This is the left wall of a tracked mower's frame. Datum: ground under the machine's middle; x left, y rearward, z up, in mm. The outer face is x 300.

- Track beam, to be joined on: 62 wide about x 392, top z 148. A 24 mm strip along its middle is open for wheels, except at y −193 to −67 and 83 to 181.
- Gearmotor: 100 mm can through the wall at y 188, z 367; output at y 200, z 286, with four M8 screws at 52 mm radius.
- Two 16 mm lift pins: y −278 and 8, z 325.
- Hood: radius 700 about y 0, z −130, ending at y −22; nose y −400; five M6 side screws.
- Electrics box: y 323 to 427, top z 570, with a 92 mm fan and a 20 mm socket through the wall.
- Throttle lever: M5 pivot at x 286.5, y 146, z 570.
- To be welded on inside: a 40 x 30 side tube, y −372 to 60, z 310 to 340, flat against the wall; on it the 5 mm base of the lift actuator's ears, with its tab at y −55, z 342.5.
- To be welded on outside: three 8 mm gussets at y −172, 44 and 277, with their tabs at z 280.
- Loads: 1,500 N at x 392; 130 N m from the drive.
- Outdoor use; 300 a year.

One wall has to join the track, drive, lift and bodywork, so I cut it from 4 mm S355 and fold it. Nearly every hole then comes from one laser program and stays in register.

The bottom folds outward into a 78 mm foot on the beam. It ends at x 378, 2 mm short of the wheel openings. Two 60 mm tongues reach on to x 410 where no wheel stands, each with a hole for a 6 mm dowel that sets the beam's place before welding.

Between hood and box the top is open, so it folds inward into a rail 27 mm wide with a lip down to z 548. The rail stiffens the edge and carries the throttle lever. Slots 4 mm wide free the ends of that fold.

The motor hole is 103 mm, for 1.5 mm of clearance all round. Drive torque puts about 130 / (4 × 0.052) = 625 N on each screw, which 4 mm plate bears easily. Four windows save mass, and tab slots locate the plates that are welded on.

The 14 mm tie-down hole is at y −324, z 298, where its top is 5 mm below the side tube. A straight lower edge would put it at z 314, but there the tube covers all but its lowest 3 mm, and no hook goes through. So the edge drops from z 296 to z 280 between y −345 and −303, which leaves 11 mm of plate under the hole.

CAD program (build123d, mm):

```python
"""Side plate left."""

import math
from build123d import *

SIDES = (1, -1)
BODY_HALF = 300
PLATE_T = 4
INNER_HALF = BODY_HALF - PLATE_T
TOP = 570
NOSE, HOOD_REAR, BAY_REAR, REAR = -400, -22, 323, 427
RAIL_W, RAIL_LIP = 27, 22
RELIEF_W, RELIEF_DEEP = 4, 12
FOOT_W, FOOT_FRONT, FOOT_REAR = 78, -205, 285  # the flange that lies on the track beam
TONGUE_W, TONGUE_L, TONGUE_YS, DOWEL_D = 110, 60, (-130, 134), 6  # between the wheels it reaches across the beam and is dowelled to it
TAB_L, TAB_PLAY = 20, 0.2  # welded plates stand in slots by their tabs
WELD_SLOTS = [((-348, 334), 0), ((-368, 324), 90)]  # through which the side tube's front end is welded: middle, turn
RAIL_HOLE, RAIL_HOLE_D = (42, 556), 6
WINDOWS = [  # corners as y, z, radius
    [(-368, 380, 4), (-368, 428, 20), (-250, 492, 450), (-116, 529, 8), (-108, 506, 12), (-79, 494, 3), (-79, 346, 10), (-328, 344, 8), (-341, 372, 20)],
    [(-39, 462, 3), (-38, 528, 14), (-10, 536, 15), (0, 545, 5), (86, 545, 3), (126, 452, 8), (93, 405, 6), (35, 449, 120)],
    [(-40, 352, 4), (-40, 417, 4), (25, 411, 110), (78, 367, 8), (78, 352, 5)],
    [(300, 539, 3), (300, 438, 16), (272, 438, 20), (170, 488, 10), (164, 539, 14)],
]
TIE_DOWN, TIE_DOWN_D = (-324, 298), 14  # below the side tube, so that a hook goes through
TIE_DOWN_LUG = [(-345, 296, 4), (-345, 280, 10), (-303, 280, 10), (-303, 296, 4)]  # the lower edge drops round the hole: corners as y, z, radius
TUBE_H = 30
PIVOT_HOLE = 16.25
GUSSET_T = 8
GUSSET_TAB_Z = 280
GUSSET_YS = (-172, 44, 277)
HOOD_R = 700
HOOD_AXIS = (0, TOP - HOOD_R)
NOSE_LOW = 317
HOOD_SCREW_R, HOOD_SCREW_ANGLES = 688, (4.4, 16.75, 29.1)
NOSE_SCREWS = [(NOSE + 12, 420), (NOSE + 12, 340)]
BOX_T = 2
BOX_TAB_ZS = (390, 545)
VENT_AT = (376, 457)
VENT_D = 88
VENT_SCREWS = 82.5
SOCKET_AT, SOCKET_D, SOCKET_SCREWS = (394, 536), 20, 38
THROTTLE_AT = (BODY_HALF - RAIL_W / 2, 146)
TRACK_X = 392
BEAM_TOP = 148
SPROCKET_AT = (200, 286)
MOTOR_AT = (188, 367)
MOTOR_D = 100
MOTOR_LEAN = math.degrees(math.atan2(MOTOR_AT[1] - SPROCKET_AT[1], MOTOR_AT[0] - SPROCKET_AT[0]))
CASE_BOLTS = [(14, 50), (14, -50), (-40, 34), (-40, -34)]
PIVOT_Z, PIVOT_YS = 325, (-278, 8)
ACTUATOR_PIN = (-60, 366)
EAR_T = 5
EAR_BACK = 5
EAR_BASE_AT = (ACTUATOR_PIN[0] + EAR_BACK, PIVOT_Z + TUBE_H / 2 + EAR_T / 2)


def polar(r, angle, about=(0, 0)):
    return about[0] + r * math.cos(math.radians(angle)), about[1] + r * math.sin(math.radians(angle))


def rounded(corners):
    """A face through corners (x, y) or (x, y, radius)."""
    points, edges, ends = [Vector(*c[:2]) for c in corners], [], []
    for k, corner in enumerate(corners):
        p, r = points[k], corner[2] if len(corner) > 2 else 0
        a, b = (points[k - 1] - p).normalized(), (points[(k + 1) % len(points)] - p).normalized()
        half = math.radians(a.get_angle(b)) / 2
        reach = r / math.tan(half)
        ends.append((p + a * reach, p + b * reach))
        if r:
            edges.append(Edge.make_three_point_arc(ends[-1][0], p + (a + b).normalized() * (r / math.sin(half) - r), ends[-1][1]))
    edges += [Edge.make_line(ends[k - 1][1], ends[k][0]) for k in range(len(ends)) if (ends[k - 1][1] - ends[k][0]).length > 1e-6]
    face = Face(Wire(edges))
    return face if face.normal_at().Z > 0 else Face(Wire([e.reversed() for e in face.outer_wire().order_edges()[::-1]]))


def folded(middle, t, r):
    """The section of sheet t thick that is bent along the middle line, with inside radius r."""
    points = [Vector(*p) for p in middle]
    normals = [Vector(-(b - a).Y, (b - a).X).normalized() for a, b in zip(points, points[1:])]
    left, right = [], []
    for k, p in enumerate(points):
        a, b = normals[max(k - 1, 0)], normals[min(k, len(normals) - 1)]
        out, turn = (a + b) * (t / 2 / (1 + a.dot(b))), a.cross(b).Z
        radii = (0, 0) if abs(turn) < 1e-9 else (r, r + t) if turn > 0 else (r + t, r)
        left.append(((p + out).X, (p + out).Y, radii[0]))
        right.append(((p - out).X, (p - out).Y, radii[1]))
    return rounded(right + left[::-1])


def tab_slot(t, turn=0):
    """The slot for the tab of a plate t thick; unturned, it lies along x."""
    return Rot(Z=turn) * Face.make_rect(TAB_L + TAB_PLAY, t + TAB_PLAY)


HOOD_SCREWS = [polar(HOOD_SCREW_R, 90 + a, HOOD_AXIS) for a in HOOD_SCREW_ANGLES] + NOSE_SCREWS
CASE_HOLES = [polar(v, MOTOR_LEAN + 90, polar(u, MOTOR_LEAN, SPROCKET_AT)) for u, v in CASE_BOLTS]
VENT_HOLES = [(VENT_AT[0] + i * VENT_SCREWS / 2, VENT_AT[1] + k * VENT_SCREWS / 2) for i in SIDES for k in SIDES]
SOCKET_HOLES = [(SOCKET_AT[0] + s * SOCKET_SCREWS / 2, SOCKET_AT[1]) for s in SIDES]
side = 1

bend = 2 * PLATE_T
rail_from, middle = HOOD_REAR + RELIEF_W, BODY_HALF - PLATE_T / 2
web_low, web_high = BEAM_TOP + bend, TOP - bend
outline = [(NOSE, TOP), (NOSE, 297, 22), *TIE_DOWN_LUG, (FOOT_FRONT, 295, 32), (FOOT_FRONT, web_low), (FOOT_REAR, web_low), (FOOT_REAR, 205, 60), (380, 345, 60), (REAR, 357, 6), (REAR, TOP, 2),
           (BAY_REAR + RELIEF_W, TOP), (BAY_REAR + RELIEF_W, TOP - RELIEF_DEEP), (BAY_REAR, TOP - RELIEF_DEEP), (BAY_REAR, web_high),
           (rail_from, web_high), (rail_from, TOP - RELIEF_DEEP), (HOOD_REAR, TOP - RELIEF_DEEP), (HOOD_REAR, TOP)]
with BuildSketch() as brow:
    with Locations((NOSE, NOSE_LOW)):
        Rectangle(HOOD_REAR - NOSE, TOP - NOSE_LOW, align=Align.MIN)
    with Locations(HOOD_AXIS):
        Circle(HOOD_R, mode=Mode.SUBTRACT)
with BuildPart() as plate:
    with BuildSketch(Plane.YZ.offset(INNER_HALF)):
        add(rounded(outline))
        add([brow.sketch, *map(rounded, WINDOWS)], mode=Mode.SUBTRACT)
        slots = [(EAR_BASE_AT, EAR_T, 0), *[((y, GUSSET_TAB_Z), GUSSET_T, 90) for y in GUSSET_YS], *[((BAY_REAR + BOX_T / 2, z), BOX_T + 1, 90) for z in BOX_TAB_ZS]]
        add([Pos(place) * tab_slot(t, turn) for place, t, turn in slots], mode=Mode.SUBTRACT)
        add([Pos(place) * tab_slot(PLATE_T, turn) for place, turn in WELD_SLOTS], mode=Mode.SUBTRACT)
        holes = [([MOTOR_AT], MOTOR_D + 3), (CASE_HOLES, 9), (HOOD_SCREWS, 6.6), ([(y, PIVOT_Z) for y in PIVOT_YS], PIVOT_HOLE), ([TIE_DOWN], TIE_DOWN_D), ([RAIL_HOLE], RAIL_HOLE_D),
                 ([VENT_AT], VENT_D), (VENT_HOLES, 4.5)]
        for places, d in holes + [([SOCKET_AT], SOCKET_D + 0.5), (SOCKET_HOLES, 4.5)] * (side > 0):
            with Locations(*places):
                Circle(d / 2, mode=Mode.SUBTRACT)
    extrude(amount=PLATE_T)
    lip = BODY_HALF - RAIL_W + PLATE_T / 2
    rail = folded([(middle, web_high - 1), (middle, TOP - PLATE_T / 2), (lip, TOP - PLATE_T / 2), (lip, TOP - RAIL_LIP)], PLATE_T, PLATE_T)
    extrude(Plane.XZ.offset(-rail_from) * rail, BAY_REAR - rail_from, dir=(0, 1, 0))
    foot = folded([(middle, web_low + 1), (middle, BEAM_TOP + PLATE_T / 2), (BODY_HALF + FOOT_W, BEAM_TOP + PLATE_T / 2)], PLATE_T, PLATE_T)
    extrude(Plane.XZ.offset(-FOOT_FRONT) * foot, FOOT_REAR - FOOT_FRONT, dir=(0, 1, 0))
    with BuildSketch(Plane.XY.offset(BEAM_TOP)):
        with Locations(*[(BODY_HALF, y) for y in TONGUE_YS]):
            add(rounded([(FOOT_W, -TONGUE_L / 2), (TONGUE_W, -TONGUE_L / 2, 6), (TONGUE_W, TONGUE_L / 2, 6), (FOOT_W, TONGUE_L / 2)]))
        with Locations(*[(TRACK_X, y) for y in TONGUE_YS]):
            Circle((DOWEL_D + TAB_PLAY) / 2, mode=Mode.SUBTRACT)
    extrude(amount=PLATE_T)
    if side > 0:
        with Locations((*THROTTLE_AT, TOP)):
            Hole(5.5 / 2, 2 * PLATE_T)  # for the throttle lever's pivot
    else:
        mirror(about=Plane.YZ, mode=Mode.REPLACE)

result = plate.part
```
